Inside a robot's wrist, a belt pulley drives a mitre gear at the other end of a short spindle. Design the spindle.

- All places are measured along it from the point where the two gears' axes cross.
- Mitre gear: bore 8, hub from 11 to 30, set screw at 22.5.
- Ball bearings 8 x 19 x 6, from 30 to 36 and from 49 to 55. A lip seal for a shaft of 8 lies from 41 to 48.
- Pulley: bore 8, from 55 to 70, set screw at 58.5.
- Gear and pulley each have a keyway for a 3 x 3 x 10 key, opposite the set screw.
- The spindle is pushed through the bearings with its gear already on, and the gear must not creep toward the crossing point.
- Peak torque 0.95 N m, reversing; 5,000 rpm. The gear's tooth force is about 75 N.
- 300 a year.

Bearings, seal and both hubs all want 8, so the spindle is one plain diameter of 7.99 that slides through its bearings. I turn it from C45, mill the seats, induction-harden it from 40 to 49, then grind it, because the seal's lip runs on it, and blacken it.

Plain C45 has about 200 HB, but a seal's lip wants at least 45 HRC under it, or it wears a groove and leaks. The hardened band has 50 HRC or more, reaches 1 past the seal at either end and stays clear of both key seats.

The load stands still while the spindle turns, so inner rings that sit 0.01 loose would creep and wear it. Both are set with retaining compound. For the first ring it goes on the spindle, next to the gear, and for the second into the ring's bore: so the excess is wiped away from the lip. What comes out at the pulley's end is cleaned off before the key goes in.

At the gear end a head 11 across and 1.5 thick stops the gear from creeping inward. The first bearing's inner ring backs it on the other side. The whole piece is 60.5 long.

Keys carry the torque. Opposite each one a flat, 0.5 deep and 5 long, takes the set screw, so the screw raises no burr on the ground surface and the hub still comes off.

The weakest place is a key seat with its flat, about 5.7 of sound metal. There 0.95 N m gives 26 MPa in torsion. The overhung gear adds 75 N × 12 mm there, about 50 MPa in bending. C45 bears both with room to spare.

The part in CadQuery (millimetres):

```python
"""Mitre spindle."""

import cadquery as cq

SLIP = 0.02  # twice the spindle's play in its bearings
LEAD = 0.5  # lead-in chamfer
SERVO_40_SHAFT, SERVO_40_REACH = 8, 18
KEY = (3, 3, 10)
KEY_DEPTH = 1.8  # DIN 6885, in the shaft
KEY_END = 4  # from the key to its hub's far end
FLAT, FLAT_LENGTH = 0.5, 5  # opposite the key, for the set screw that keeps a hub in its place
GRUB_AT = 3.5
MITRE_BACK = 30
MITRE_SCREW = 22.5
B_698 = (8, 19, 6)
FORE_SIDE = 52
WRIST_PULLEY_Y = 55
SHAFT_TIP = 11  # from the crossing point to the head's underside, where the gear's hub begins
SPINDLE_D, SPINDLE_HEAD, SPINDLE_END = B_698[0] - SLIP / 2, (11, 1.5), FORE_SIDE + SERVO_40_REACH  # it slides through its bearings, and its head stops the gear
SPINDLE_HUBS = ((MITRE_SCREW, MITRE_BACK), (WRIST_PULLEY_Y + GRUB_AT, SPINDLE_END))  # the set screw, and the hub's far end


def hub_seat(flat, reach):
    """On a shaft like that motor's: the seat of a key, and opposite it the flat for a set screw."""
    screw_flat = cq.Workplane("XY", origin=(SERVO_40_SHAFT / 2 - FLAT, 0, flat)).box(
        SERVO_40_SHAFT / 2 + FLAT, 2 * SERVO_40_SHAFT, FLAT_LENGTH, centered=(False, True, True)
    )
    width, height, length = KEY
    key = (
        cq.Workplane("YZ", origin=(KEY_DEPTH - SERVO_40_SHAFT / 2, 0, reach - KEY_END - length / 2))
        .slot2D(length, width, 90)
        .extrude(-height)
    )
    return screw_flat.union(key)


# induction-hardened from 40 to 49, under the seal's lip, before it is ground
spindle = (
    cq.Workplane("XY", origin=(0, 0, SHAFT_TIP - SPINDLE_HEAD[1]))
    .circle(SPINDLE_HEAD[0] / 2)
    .extrude(SPINDLE_HEAD[1])
    .faces("<Z")
    .edges()
    .chamfer(0.3)
    .faces(">Z")
    .workplane()
    .circle(SPINDLE_D / 2)
    .extrude(SPINDLE_END - SHAFT_TIP)
    .faces(">Z")
    .edges()
    .chamfer(LEAD)
)
for flat, reach in SPINDLE_HUBS:
    spindle = spindle.cut(hub_seat(flat, reach))

result = spindle
```
